- Links a hydraulic piston to the pin of a shear's blade beam. One rod design serves both cylinders.
- Bores are 275 and 220 mm. Oil from under the larger piston drives the smaller one, and both must sink alike.
- Datum: the pin's axis.
- Piston: 70 mm thick, thread M100 × 3, underside 690 mm up. It pushes down on the rod.
- Pin bearing: spherical, outer ring 150 × 55 mm, kept by a DIN 472 circlip.
- The beam takes the eye in a slot 80 mm wide, which ends 110 mm up. A plate stands 100 mm to one side.
- The cylinder's wiper and seal run on the rod from 330 mm up to the piston; stroke 210 mm.
- Load: 825 kN, pushing.
- Scale dust in the air.
- 120 a year.

For both pistons to sink alike, the ring area under the large one must equal the small bore: 275² − 220² = 165². This sets the rod's diameter at 165 mm.

It is turned from C45, then ground and hard chromed, as seals and wiper run on it in scale dust.

The bearing's 150 mm seat would leave only 7.5 mm of wall in a 165 mm rod, so the head is 180 mm in diameter and leaves 15 mm. It still clears the plate, which stands 100 mm to one side. Two flats make the eye 72 mm thick, with 4 mm of air on each side in the beam's slot. They run to 135 mm, 25 mm above the slot's end and well below the wiper. Where the flats cut the 165 mm shank, 825,000 / 11,500 = 72 MPa.

The bearing seats against a small step, with the circlip's groove on the other side.

At the top, a shoulder takes the piston's push. The M100 × 3 stud holds the piston on.

The part in build123d (millimetres):

```python
"""Piston rod. Its origin is the middle of the eye."""

from build123d import *

SIDES = (-1, 1)  # front, rear
RIGHT = (1, 0, 0)
FRONT = (0, -1, 0)
REAR = (0, 1, 0)
CUT = Mode.SUBTRACT
BEAM_TOP = 1650
PIN_Z = 1540
CYLINDER_Z = (1900, 2360)
ROD_D, ROD_THREAD, ROD_HEAD_D, ROD_FLATS = 165, (100, 3), 180, 72
EYE_D = 150
EYE_W = 55
EYE_CLIP = (155, 4.15)
BARREL_END = 60
PISTON_H = 70
PISTON_Z = CYLINDER_Z[1] - BARREL_END - PISTON_H


def aim(at, way, across=None):
    """The place at a point whose z runs along way."""
    return Plane(at, across or (REAR if way[0] else RIGHT), way).location


def span(ends):
    return ends[1] - ends[0]


def middle(ends):
    return (ends[0] + ends[1]) / 2


def outline(points):
    """A polygon; a third number rounds that corner."""
    if sum(a[0] * b[1] - b[0] * a[1] for a, b in zip(points, points[1:] + points[:1])) < 0:
        points = points[::-1]
    with BuildSketch() as sketch:
        Polygon(*[p[:2] for p in points], align=None)
        for u, v, radius in (p for p in points if len(p) == 3):
            fillet(sketch.vertices().sort_by_distance((u, v, 0))[0], radius)
    return sketch.sketch


def turned(profile, mode=Mode.ADD):
    """Revolves a profile of (diameter, z) about z."""
    revolve(Plane.XZ * outline([(d / 2, *rest) for d, *rest in profile]), Axis.Z, mode=mode)


def block(xs, ys, zs, mode=Mode.ADD):
    """A box; each size is (from, to), or a width about zero."""
    ends = [sorted(size) if isinstance(size, tuple) else (-size / 2, size / 2) for size in (xs, ys, zs)]
    with Locations(tuple(map(middle, ends))):
        Box(*map(span, ends), mode=mode)


def rounds(points, way, diameter, length, mode=Mode.ADD):
    with Locations(*[aim(at, way) for at in points]):
        Cylinder(diameter / 2, length, align=(Align.CENTER, Align.CENTER, Align.MIN), mode=mode)


def holes(points, way, diameter, depth, counterbore=None):
    rounds(points, way, diameter, depth, CUT)
    if counterbore:
        rounds(points, way, *counterbore, CUT)


def ring_groove(floor, face, start, width):
    turned([(floor, start), (face, start), (face, start + width), (floor, start + width)], CUT)


ROD_SHOULDER, ROD_FLATS_END = PISTON_Z - PIN_Z, BEAM_TOP - PIN_Z + 25
milled = True

radius, stud, tip = ROD_HEAD_D / 2, ROD_THREAD[0], ROD_SHOULDER + PISTON_H - 2
with BuildPart() as rod:
    turned([(0, -radius - 5), (ROD_HEAD_D - 70, -radius - 5), (ROD_HEAD_D, 30 - radius), (ROD_HEAD_D, radius - 20), (ROD_D, radius), (ROD_D, ROD_SHOULDER - 8),
            (ROD_D - 5, ROD_SHOULDER), (stud, ROD_SHOULDER), (stud, tip - 3), (stud - 6, tip), (0, tip)])
    ring_groove(stud - 5, stud, ROD_SHOULDER, 8)  # the thread's relief
    if milled:
        for side in SIDES:
            block(ROD_HEAD_D + 2, (side * ROD_FLATS / 2, side * ROD_D), (-ROD_D, ROD_FLATS_END), CUT)
        holes([(0, ROD_FLATS / 2, 0)], FRONT, EYE_D - 8, ROD_FLATS, (EYE_D - 0.05, (ROD_FLATS + EYE_W) / 2))
        holes([(0, EYE_W / 2, 0)], REAR, *EYE_CLIP)

result = rod.part
```
